- Job: slide over the ground below a robot mower's blade disc, idling on its own bearing, so that the ground doesn't brake the blades.
- Datum: the bearing's lower face, z = 0, up positive, on the disc's axis.
- The plate also holds the bearing's outer ring, 26 mm across, in its hub from below. A 14 mm flange turns in the middle.
- The hub above is 52 mm across, a cap below 54 mm. Three 2.9 mm screws at 21 mm radius clamp the plate between them.
- Three blade screws turn above it at 85 mm radius; their 9 mm heads reach down to z 6.5. They must come out with the plate in place.
- Up to 100 N upward at the rim, from a stone.
- Wet grass, grit. 12,000 a year.

Grit and stones would wear a plastic plate, and plain steel would rust once scratched. I use 2 mm aluminium 5052, blanked and pressed, then tumbled to take off the burrs.

The plate is 190 mm across, so it reaches past the blade screws. Three 11 mm holes at 85 mm radius pass their 9 mm heads, with 4.5 mm of metal left outside each hole.

A flat disc this thin would be limp. Between 34 and 50 mm radius the plate rises 3 mm in a cone, which stiffens it and lifts the outer part off the grass. The middle stays flat for hub and cap. The rim's top is then at z 3, still 3.5 mm below the screw heads. With 100 N at the rim, the section beside the cap sees 6,800 / 121 = 56 MPa on average, even if it were flat.

The centre hole is 23 mm: it clears the flange and leaves a 1.5 mm ledge under the bearing's outer ring.

CAD program (FreeCAD, mm):

```python
"""Skid plate. A pressed dish; it holds the bearing's outer ring in the hub.

Here z = 0 is the underside of the plate's middle, 2 mm below the bearing's lower face.
"""

import math

import FreeCAD as App
import Part
from FreeCAD import Vector

SMALL_CLEAR_D = 3.2
BLADE_R = 85
SKID_R = 95
SKID_SCREW_R = 21
SKID_THICKNESS = 2
SKID_DISH = (34, 50, 3)


def polar(r, angle):
    return r * math.cos(math.radians(angle)), r * math.sin(math.radians(angle))


def circle_of(r, count, start=0):
    return [polar(r, start + 360 * k / count) for k in range(count)]


def bore(x, y, start, end, d):
    return Part.makeCylinder(d / 2, end - start, Vector(x, y, start))


SKID_ACCESS_D = 11
SKID_HOLE_D = 23


def skid_profile():
    """(r, z) of the plate's underside."""
    start, end, rise = SKID_DISH
    return [(0, 0), (start, 0), (end, rise), (SKID_R, rise)]


def skid_holes():
    return [(SKID_HOLE_D, 0, 0), *((d, x, y) for d, r in ((SMALL_CLEAR_D, SKID_SCREW_R), (SKID_ACCESS_D, BLADE_R)) for x, y in circle_of(r, 3))]


points = [Vector(r, 0, z) for r, z in skid_profile()]
points += [Vector(r, 0, z + SKID_THICKNESS) for r, z in reversed(skid_profile())]
profile = Part.Face(Part.makePolygon(points + points[:1]))
part = profile.revolve(Vector(0, 0, 0), Vector(0, 0, 1), 360)
part = part.cut([bore(x, y, -1, 10, d) for d, x, y in skid_holes()])

result = part.removeSplitter()
Part.show(result)
```
